Design the left outer wing panel of a tailless aircraft, 0.8 kg in flight. x runs out from the centre line, y aft, z up from the chord plane.

- Body: the seam is at x 118, where the section runs from y 140 to 359, 12 mm above and 8 below the chord plane. Two keys reach out 20 mm, each 33 long, from y 164 and 274.
- Tubes: a 6 mm spar, its axis at y 225 and z 3.6, ends at x 250. A 4 mm tube, 280 long, starts at (150, 175) and runs back at 18°.
- Servo: 23 x 12 x 24 mm, output at (271, 266); it must not show on top.
- Elevon: taped on along the underside; hinge through (258, 350, -2.6), swept 10.3°, ends at x 160 and 407, 32° of travel each way.
- A separate cover closes the underside from z 0.5 down, x 118 to 436.

Lift is 20 N at x 290. The panel must hold the nose up at cruise with the elevon neutral. Half-span limit 575 mm; 10,000 a year.

Mass far out and far aft hurts a tailless aircraft, so the panel is bead-moulded foam, hollowed by four bays to a 4 mm upper skin. Foam left between the bays forms ribs and beds for the tubes.

The leading edge sweeps 18 degrees, which lets the second tube follow it where the straight spar must stop. The section is reflexed, with its trailing edge 1.8 mm high, to hold the nose up. That edge is 3 mm thick so that the beads fill it. The tip curls up 22 mm and ends at x 513.

Two sockets take the body's keys with 0.1 mm for glue. The servo lies on its side in a pocket open below, under 4 to 6 mm of foam.

The hinge face leans 18 degrees from square to the tape's flat; as that flat rises aft at 4.5, the face stands 22.5 from upright. With the same 18 from square on the elevon, that gives 36 degrees of room for 32 of travel. Ahead of it the underside is flat for hinge tape.

The model, in CadQuery:

```python
"""Wing left."""

import math
import cadquery as cq

HALF_SPAN = 513
PARTING = 0.5  # the moulds part this far over the chord plane
EDGE = 3  # trailing edges, the thinnest foam that fills
REFLEX = 1.8  # the trailing edge stands this high
DRAFT = 2  # pockets
SEAM_DRAFT = 1  # faces that meet in a seam
GLUE_GAP = 0.1
LEAD_SWEEP, TRAIL_SWEEP = 18, 9.5
WING_WALL = 4


def station(x):
    """A row of the straight, tapered part of the wing. The top runs out hollow and the bottom is deepest well aft, more so
    toward the tip: this reflex holds the nose up with the elevons neutral, at about 13 m/s."""
    lead = 102 + x * math.tan(math.radians(LEAD_SWEEP))
    trail = 339 + x * math.tan(math.radians(TRAIL_SWEEP))
    return (x, lead, trail, 0, 13.5 - x / 80, 24, 8.8 - x / 170, 38 + x / 60, 3)


WING_ROWS = [
    *map(station, (110, 170, 230, 285, 338, 385)),
    (428, 243, 411, 0, 8, 23, 6, 45, 3),
    (463, 261, 416, 0, 6.3, 24, 4.5, 44, 3),
    (488, 283, 420, 4, 5.5, 28, 3.2, 40, 2.6),
    (502, 316, 422, 12, 5.2, 34, 2.6, 38, 2.0),
    (510, 352, 423, 19, 5, 40, 2.5, 36, 1.5),
    (HALF_SPAN, 390, 423, 22, 4.5, 50, 1.5, 40, 1.0),
]
RIB_X, RIB_WIDTH, RIB_LENGTH, RIB_PROUD = 277, 10, 52, 3.5
GUARD_DEPTH = 19  # the rib runs on under the wing as a guard ahead of the servo arm
SKID_DEPTH = 30
ROOT_X = 118
KEY_YS, KEY_LENGTH, KEY_REACH, KEY_R = (164, 274), 33, 20, 3
SPAR_D = 6
SPAR_LENGTH = 500
SPAR_Y = 225
STIFFENER_D = 4
STIFFENER_LENGTH = 280
STIFFENER_X = 150
STIFFENER_AFT = 24
COVER = [(ROOT_X + GLUE_GAP, 202, 0), (143, 202, 3), (143, 157, 4), (436, 257, 6), (436, 369, 6), (143, 316, 4), (143, 269, 3),
         (ROOT_X + GLUE_GAP, 269, 0)]
WING_BAYS = [
    [(147, 180, 3), (222, 204, 3), (222, 218, 3), (123, 218, 3), (123, 206, 3), (147, 206, 3)],
    [(123, 232, 3), (244, 232, 3), (239, 285, 3), (260, 290, 3), (283, 290, 3), (283, 326, 3), (147, 302, 3), (147, 265, 3), (123, 265, 3)],
    [(259, 217, 3), (357, 248, 3), (357, 339, 3), (293, 328, 3), (293, 276, 2), (287, 276, 2), (287, 250, 3), (259, 246, 3)],
    [(361, 249, 3), (432, 272, 3), (432, 349, 3), (361, 339, 3)]]
ELEVON_IN, ELEVON_OUT, ELEVON_SLIT = 160, 407, 1.5
HORN_X, HINGE_Y, HINGE_SWEEP = 258, 350, 10.3
HINGE_Z, HINGE_PITCH = -2.6, 4.5  # the hinge lies in the lower skin, which rises aft at this angle
HINGE_GAP, HINGE_BEVEL = 0.8, 18
TAPE_WIDTH = 16
REBATE_SLOPE = 60
HORN_THICK = 2.4
SERVO_AHEAD, SERVO_Z, SERVO_ARM = 85, 0.9, 11  # from the hinge line
SERVO_LENGTH, SERVO_THICK, SERVO_HEIGHT, SERVO_CAP = 23, 12, 24, 4  # 9 g servo case
SERVO_OFFSET, LUG_SPAN, LUG_THICK, LUG_DOWN = 5.5, 32, 2, 6.5
ARM_THICK, ARM_TOP = 1.5, 4.5
ROD_JOG = 6.6
STOPPER_HOLE_Z = 3.4
STOPPER_FLOAT = 0.15
ROD_OUT = HORN_THICK / 2 + STOPPER_FLOAT + STOPPER_HOLE_Z  # the rod lies this far outboard of the horn
SERVO_OUT = ROD_OUT - ROD_JOG / 2 + ARM_THICK / 2 - ARM_TOP  # and the servo's top face this far
FAR = 60  # a cutter's reach past the skin

# On the hinge line at the horn: x along the line, y aft, z up.
HINGE_FRAME = cq.Location((HORN_X, HINGE_Y, HINGE_Z), (0, 0, 1), HINGE_SWEEP)
# At the stiffener's inner end, on the chord plane: x along it.
STIFFENER_FRAME = cq.Location((STIFFENER_X, station(STIFFENER_X)[1] + STIFFENER_AFT, 0), (0, 0, 1), LEAD_SWEEP)


def faired(rows, steps=2):
    """Rows along the cubic B-spline that has the given rows as its control points."""
    ends = [[2 * a - b for a, b in zip(rows[i], rows[j])] for i, j in ((0, 1), (-1, -2))]
    cage, out = [ends[0], *rows, ends[1]], []
    for k in range((len(rows) - 1) * steps + 1):
        i = min(k // steps, len(rows) - 2)
        t = k / steps - i
        weights = ((1 - t) ** 3, 3 * t**3 - 6 * t * t + 4, -3 * t**3 + 3 * t * t + 3 * t + 1, t**3)
        out.append([sum(w * v for w, v in zip(weights, column)) / 6 for column in zip(*cage[i:i + 4])])
    return out


def ordinate(s, height, crest, tail, hollow):
    """Height of an aerofoil's side at the part s of its chord: an ellipse to the crest, then a cubic."""
    if s <= crest:
        return height * math.sqrt(1 - (1 - s / crest) ** 2)
    t = (s - crest) / (1 - crest)
    return tail + (height - tail) * (1 - t * t * (hollow - (hollow - 1) * t))


def aerofoil(row, reflex):
    x, lead, trail, rise, top, crest, bottom, keel, hollow = row
    spots = [(s := 1 - math.cos(k * math.pi / 24), lead + s * (trail - lead)) for k in range(13)]
    tail = EDGE / 2 + rise / 20  # the same thickness, measured upright on the curled tip
    upper = [cq.Vector(x, y, rise + ordinate(s, top, crest / 100, tail + reflex, hollow)) for s, y in spots]
    lower = [cq.Vector(x, y, rise - ordinate(s, bottom, keel / 100, tail - reflex, 1.2)) for s, y in spots]
    points = upper[::-1] + lower[1:]
    skin = cq.Edge.makeSpline(points, parameters=list(range(len(points))))
    return cq.Wire.assembleEdges([skin, cq.Edge.makeLine(lower[-1], upper[-1])])


def lofted(rows, reflex=REFLEX):
    return cq.Solid.makeLoft([aerofoil(row, reflex) for row in faired(rows)])


def oblong(x0, x1, y0, y1, r=0):
    return [(x0, y0, r), (x1, y0, r), (x1, y1, r), (x0, y1, r)]


def outline(corners, grow=0, z=0):
    """The closed line round these corners, which run anticlockwise, grown all round, at height z."""
    points, arcs = [cq.Vector(x, y, z) for x, y, _ in corners], []
    for k, point in enumerate(points):
        come, go = (point - points[k - 1]).normalized(), (points[(k + 1) % len(points)] - point).normalized()
        turn = math.atan2(come.cross(go).z, come.dot(go))
        out = (come + go).cross(cq.Vector(0, 0, 1)).normalized()
        corner = point + out * (grow / math.cos(turn / 2))
        r = corners[k][2] and max(corners[k][2] + (grow if turn > 0 else -grow), 0.2)
        reach, bulge = r * math.tan(abs(turn) / 2), math.copysign(r / math.cos(turn / 2) - r, turn)
        arcs.append((corner - come * reach, corner - out * bulge, corner + go * reach))
    edges = []
    for k, (start, middle, end) in enumerate(arcs):
        edges.append(cq.Edge.makeLine(arcs[k - 1][2], start))
        if corners[k][2]:
            edges.append(cq.Edge.makeThreePointArc(start, middle, end))
    return cq.Wire.assembleEdges(edges)


def tapered(corners, z0, z1, taper, grow=0):
    """The outline at z0, drawn to z1; it narrows by the taper, or widens if that is negative."""
    far = grow - abs(z1 - z0) * math.tan(math.radians(taper))
    return cq.Solid.makeLoft([outline(corners, grow, z0), outline(corners, far, z1)], True)


def trimmer(corners, reach=FAR, grow=0, draft=SEAM_DRAFT):
    """A cutter that leaves walls drafted both ways from the parting."""
    far = grow + reach * math.tan(math.radians(draft))
    levels = ((far, PARTING - reach), (grow, PARTING), (far, PARTING + reach))
    return cq.Solid.makeLoft([outline(corners, *level) for level in levels], True)


def root_seam(closed_at):
    """The keyed seam between body and panel, closed to an outline at that x."""
    keys = [corner for y in KEY_YS for corner in (
        (ROOT_X, y, KEY_R), (ROOT_X + KEY_REACH, y, KEY_R),
        (ROOT_X + KEY_REACH, y + KEY_LENGTH, KEY_R), (ROOT_X, y + KEY_LENGTH, KEY_R))]
    return [(ROOT_X, 100, 0), *keys, (ROOT_X, 400, 0), (closed_at, 400, 0), (closed_at, 100, 0)]


def tube_groove(d, y, x0, x1):
    """Open below, for a tube that lies on the parting."""
    r = d / 2 + GLUE_GAP
    spread, z = r + (r + 1) * math.tan(math.radians(DRAFT)), PARTING + r
    return (
        cq.Workplane("YZ", origin=(x0, y, 0))
        .moveTo(-r, z)
        .threePointArc((0, z + r), (r, z))
        .lineTo(spread, PARTING - 1)
        .lineTo(-spread, PARTING - 1)
        .close()
        .extrude(x1 - x0)
        .val()
    )


def aft_of_hinge():
    """All that lies behind the wing's hinge face and its land for the tape."""
    up, down = 15, 12
    bevel = HINGE_GAP / 2 + up * math.tan(math.radians(HINGE_BEVEL))
    land = TAPE_WIDTH / 2 + 0.2
    points = [(-HINGE_GAP / 2, 0), (-bevel, up), (FAR, up), (FAR, -down),
              (-land - down * math.tan(math.radians(REBATE_SLOPE)), -down), (-land, 0)]
    body = cq.Workplane("YZ", origin=(-200, 0, 0)).polyline(points).close().extrude(400).val()
    return body.moved(HINGE_FRAME * cq.Location((0, 0, 0), (1, 0, 0), HINGE_PITCH))


def between_slits():
    """The elevon's span, out to the slits' far walls; the slits open upward."""
    low = -8
    half = ELEVON_SLIT / 2 + low * math.tan(math.radians(DRAFT))
    return tapered(oblong(ELEVON_IN - half, ELEVON_OUT + half, 290, 440), low, 20, -DRAFT)


def servo_pocket():
    """A moulded pocket: true to size at its floor, drafted to its mouth."""
    middle, roof = SERVO_OFFSET - SERVO_AHEAD, SERVO_Z + SERVO_THICK / 2
    base, lug, top, arm = SERVO_OUT - SERVO_HEIGHT, SERVO_OUT - LUG_DOWN, SERVO_OUT - SERVO_CAP + 1, ROD_OUT + 2
    case = [(base, SERVO_LENGTH / 2), (lug - LUG_THICK - 0.5, SERVO_LENGTH / 2), (lug - LUG_THICK - 0.5, LUG_SPAN / 2),
            (lug + 0.5, LUG_SPAN / 2), (lug + 0.5, SERVO_LENGTH / 2)]
    swing = SERVO_ARM + 1
    plan = [*((x, middle - y, 0) for x, y in case[:3]), (top, middle - LUG_SPAN / 2, 0), (arm, -swing - SERVO_AHEAD, 2),
            (arm, swing - SERVO_AHEAD, 2), (top, swing - SERVO_AHEAD, 0), (top, middle + SERVO_LENGTH / 2, 0),
            *((x, middle + y, 0) for x, y in reversed(case))]
    return tapered(plan, roof, -12, -DRAFT, GLUE_GAP).moved(HINGE_FRAME)


def wing_grooves():
    """Open below in a panel: the ways for spar and stiffener."""
    return [tube_groove(SPAR_D, SPAR_Y, ROOT_X - 5, SPAR_LENGTH / 2 + 1),
            tube_groove(STIFFENER_D, 0, -0.5, STIFFENER_LENGTH + 0.5).moved(STIFFENER_FRAME)]


def leading_edge_rib():
    rows = []
    for angle in range(-90, 91, 30):
        x = RIB_X + RIB_WIDTH / 2 * math.sin(math.radians(angle))
        inset = RIB_WIDTH / 2 * (1 - math.cos(math.radians(angle)))
        lead, top = station(x)[1] - RIB_PROUD, station(x)[4] + RIB_PROUD - 1
        trail = station(RIB_X)[1] - RIB_PROUD + RIB_LENGTH
        rows.append((x, lead + inset, trail - inset, 0, top - inset, 72, GUARD_DEPTH - inset, 66, 1))
    return lofted(rows, 0)


def make_wing_left():
    skin = cq.Workplane(obj=lofted(WING_ROWS))
    wing = (
        skin.union(leading_edge_rib())
        .cut(trimmer(root_seam(ROOT_X - FAR), 20, GLUE_GAP))
        .cut(cq.Workplane(obj=between_slits()).intersect(cq.Workplane(obj=aft_of_hinge())))
    )
    # rebate for the cover, and the bays over it
    wing = wing.cut(tapered(COVER, PARTING, -SKID_DEPTH - 2, -SEAM_DRAFT, 2 * GLUE_GAP))
    room = skin.translate((0, 0, -WING_WALL))  # a wall's thickness short of the skin
    for bay in WING_BAYS:
        wing = wing.cut(room.intersect(cq.Workplane(obj=tapered(bay, PARTING - 1, PARTING + 45, DRAFT))))
    for hollow in (*wing_grooves(), servo_pocket()):
        wing = wing.cut(cq.Workplane(obj=hollow))
    return wing


result = make_wing_left()
```
